The head of a spray bottle is open on top and needs a lid that also closes the front above the trigger and frames the nozzle. Take heights from the top of the inner tower and offsets from the bottle's axis. The tower's two walls are 1.6 thick, centred 8.05 to each side, with slots 5.2 wide centred 3 behind. A bar across its back has a square lower edge 3.8 down and 17.5 behind. The outer shell ends 9.2 up, 49.2 across inside, centred 1 in front; its length varies by a few tenths. Its front window is 22.2 wide and flares toward the rim, and there the trigger's paddle ends 9.3 down; inside the shell the trigger's arms, 9 to 11.7 to each side, rise to 9.2 up. The nozzle, 10.2 across, has its axis 1.3 down and its face 28 in front; it is pushed on from the front once the lid is in place. The lid only has to resist handling. 2,000,000 are made a year.

Because the shell's length varies, the lid takes its height from the tower. Two ribs, 0.8 thick at their thin edge, stand on the tower's walls. A tooth on each drops into the slot and fixes the lid fore and aft, and a jaw snaps 0.7 under the bar's square edge.

It is moulded in PP, 1.7 thick and slightly domed. Its underside clears the trigger's arms by 0.6. The disc is 48.6 across, so it lies inside the shell's rim with 0.3 to spare all round, and a short skirt runs down inside it. In front a tongue fills the window with 0.2 to 0.25 a side and ends 8.8 down, just above the trigger. In the flare the gap opens to nearly 0.5, which takes up the shell's varying length.

The nozzle passes a 10.4 hole inside a raised ring of 12. The ribs thicken to 1.15 at the lid, which is 68% of its wall and above the usual 60%, so faint sink marks may show on its face; a fine texture there hides them. The gate sits in a pocket 0.5 deep in the skirt, so its stub cannot touch the shell.

CAD program (FreeCAD, mm):

```python
"""Cover. It stands on the tower and clips onto the bar across its back, so that the outer shell's length doesn't matter to it.

Heights are above the floor on which the bottle stands, with the tower's top at Z = 185.8; Y runs backward from the bottle's axis.
"""

import FreeCAD as App
import Part
from FreeCAD import Vector
from math import radians, sin, sqrt, tan

DRAFT = 0.6
SLOPE = tan(radians(DRAFT))
WALL = 1.4
PLAY = 0.2  # between moulded faces that pass each other
RIM_Z = 195
TOP_Z = 198
RIM_R = 26
RIM_Y = -1
WINDOW_W, SILL_Z, CHEEK_Y, WINDOW_FLARE, TONGUE_Z = 22.2, 107.5, -14, 8, 177
COVER_T, SKIRT_R, SKIRT_Z, CLIP_W, CLIP_Z, CLIP_CATCH = 1.7, 24.3, 192, 3, 191, 0.7
GATE_H, GATE_SINK = 1, 0.5  # a pocket in the skirt keeps the gate's stub off the outer shell
RIB_T = 0.8
PUMP_Y = 3
PIVOT_Y = 15.5
PIVOT_Z = 184
PIN_D = 4
HEAD_W = 5
JAW_Y, CHIN_Z = PIVOT_Y + PIN_D / 2 + 0.1, PIVOT_Z - PIN_D / 2  # of the cover's clips
TOWER_W, TOWER_WALL, TOWER_FRONT, TOWER_Z = 17.7, 1.6, -6.6, PIVOT_Z + PIN_D / 2 - 0.2
NOZZLE_Z = 184.5
NOZZLE_Y = -28
NOZZLE_D = 10
BEZEL_D = 12


def mirrored(*corners):
    """The corners of an outline from those of its right half."""
    return [*corners, *[(-u, v) for u, v in corners[::-1] if u]]


def polygon(points):
    """The flat face between these corners."""
    return Part.Face(Part.makePolygon([*points, points[0]]))


def turn(*profile):
    """Revolves (radius, height) corners about the rim's axis."""
    face = polygon([Vector(r, RIM_Y, z) for r, z in profile])
    return face.revolve(Vector(0, RIM_Y, 0), Vector(0, 0, 1), 360)


def rod(d, low, high):
    """A cylinder along the nozzle's axis, from y = low to y = high."""
    return Part.makeCylinder(d / 2, high - low, Vector(0, low, NOZZLE_Z), Vector(0, 1, 0))


def dome(top, r, z, foot, fillet):
    """Edges of an arc that leaves the axis level at the top, and of the wall from (r, z) to its foot, with a fillet between them."""
    radius = (r**2 + (top - z) ** 2) / (2 * (top - z))
    centre, crown, corner = Vector(0, RIM_Y, top - radius), Vector(0, RIM_Y, top), Vector(r, RIM_Y, z)
    down = (foot - corner).normalize()
    inward = Vector(down.z, 0, -down.x)

    # the fillet's centre is as far from the arc as from the wall
    start = corner + inward * fillet - centre
    along = start.dot(down)
    shift = -along - sqrt(along**2 - start.dot(start) + (radius - fillet) ** 2)
    hub = centre + start + down * shift

    on_arc = centre + (hub - centre) * (radius / (radius - fillet))
    on_wall = hub - inward * fillet
    arc_middle = centre + ((crown - centre) + (on_arc - centre)).normalize() * radius
    fillet_middle = hub + ((on_arc - hub) + (on_wall - hub)).normalize() * fillet
    return [
        Part.Arc(crown, arc_middle, on_arc).toShape(),
        Part.Arc(on_arc, fillet_middle, on_wall).toShape(),
        Part.LineSegment(on_wall, foot).toShape(),
    ]


def window(gap=0):
    """The room for trigger and tongue: it runs out through the front, and flares into the rim."""
    half, top, wide = WINDOW_W / 2 - gap, RIM_Z + 0.4 + 3 * gap, WINDOW_W / 2 + WINDOW_FLARE + 1

    def opening(y, grow):
        foot = Vector(half - gap * 3 + grow, y, SILL_Z - grow)
        bend = Vector(half + grow, y, top - grow)
        ledge = Vector(wide + grow, y, top - grow)
        lip = Vector(wide + grow, y, TOP_Z + 1 + grow)

        flare = WINDOW_FLARE - grow
        down, out = (foot - bend).normalize(), (ledge - bend).normalize()
        angle = down.getAngle(out) / 2
        reach = flare / tan(angle)
        middle = bend + (down + out).normalize() * (flare / sin(angle) - flare)

        right = [foot, bend + down * reach, middle, bend + out * reach, ledge, lip]
        p = [Vector(u, y, v) for u, v in mirrored(*[(q.x, q.z) for q in right])]
        return Part.Wire([
            *Part.makePolygon(p[:2]).Edges,
            Part.Arc(*p[1:4]).toShape(),
            *Part.makePolygon(p[3:9]).Edges,
            Part.Arc(*p[8:11]).toShape(),
            *Part.makePolygon([p[10], p[11], p[0]]).Edges,
        ])

    return Part.makeLoft([opening(CHEEK_Y + 2, 0), opening(CHEEK_Y + 2 - 20, 20 * SLOPE)], True, True)


def clip_notch():
    """Corners of the notch that frees a jaw of the cover, down to the crest of its barb."""
    return [(JAW_Y - 2, CLIP_Z), (JAW_Y, CLIP_Z), (JAW_Y, CHIN_Z + 0.05), (JAW_Y - 0.1 - CLIP_CATCH, CHIN_Z + 0.05), (JAW_Y - 0.1 - CLIP_CATCH, CHIN_Z - 0.3)]


inner, eaves, tongue = RIM_R - 2.3, RIM_Z - 1.5, window(0.15)
tooth, tip = HEAD_W / 2, CHIN_Z - 1.8
outer_foot, inner_foot = Vector(RIM_R - 0.7, RIM_Y, TONGUE_Z), Vector(inner + 0.2, RIM_Y, TONGUE_Z)
section = Part.Face(Part.Wire([
    *dome(TOP_Z, RIM_R, RIM_Z - 0.6, outer_foot, 2.5),
    Part.LineSegment(outer_foot, inner_foot).toShape(),
    *dome(TOP_Z - COVER_T, inner, eaves, inner_foot, 1)[::-1],
    Part.LineSegment(Vector(0, RIM_Y, TOP_Z - COVER_T), Vector(0, RIM_Y, TOP_Z)).toShape(),
]))
rim = turn((SKIRT_R, TOP_Z), (SKIRT_R, eaves), (inner - 0.4, eaves), (inner - 0.4, TONGUE_Z - 1),
           (RIM_R + 1, TONGUE_Z - 1), (RIM_R + 1, TOP_Z))
skirt = turn((SKIRT_R - 1.2, SKIRT_Z), (SKIRT_R, SKIRT_Z), (SKIRT_R, RIM_Z - 0.5), (SKIRT_R - WALL, RIM_Z - 0.5))
gate = Part.makeBox(4, 2 * GATE_SINK, GATE_H, Vector(-2, RIM_Y + SKIRT_R - GATE_SINK, SKIRT_Z))

cover = section.revolve(Vector(0, RIM_Y, 0), Vector(0, 0, 1), 360)
cover = cover.cut(rim.cut(tongue))
cover = cover.fuse(skirt.cut(tongue)).removeSplitter()
cover = cover.cut(gate)
cover = cover.fuse(rod(BEZEL_D, NOZZLE_Y + PLAY, RIM_Y - inner - 0.7))  # a raised ring round the nozzle
cover = cover.cut(rod(NOZZLE_D + 2 * PLAY, NOZZLE_Y, RIM_Y - SKIRT_R + 2.5))

# two ribs stand on the tower's walls; a tooth of each lies in the guide slot, and a jaw snaps under the pivot bar
side = [(TOWER_FRONT, TOP_Z - 1.4), (TOWER_FRONT + 0.3, TOWER_Z),
        (PUMP_Y - tooth, TOWER_Z), (PUMP_Y - tooth + 0.1, PIVOT_Z - 1), (PUMP_Y + tooth - 0.1, PIVOT_Z - 1), (PUMP_Y + tooth, TOWER_Z),
        (PIVOT_Y - 3, TOWER_Z), *clip_notch(), (JAW_Y + 0.2, tip), (JAW_Y + CLIP_W - 0.8, tip),
        (JAW_Y + CLIP_W + 0.2, RIM_Z - 0.6), (0, TOP_Z - 1)]
end = mirrored((RIB_T / 2, tip - 1), (RIB_T / 2 + SLOPE * (TOP_Z - tip + 1), TOP_Z))
rib = polygon([Vector(-1, y, z) for y, z in side]).extrude(Vector(2, 0, 0))
rib = rib.common(polygon([Vector(x, -RIM_R, z) for x, z in end]).extrude(Vector(0, 2 * RIM_R, 0)))
for x in (-(TOWER_W - TOWER_WALL) / 2, (TOWER_W - TOWER_WALL) / 2):
    cover = cover.fuse(rib.translated(Vector(x, 0, 0)))

result = cover.removeSplitter()
Part.show(result)
```
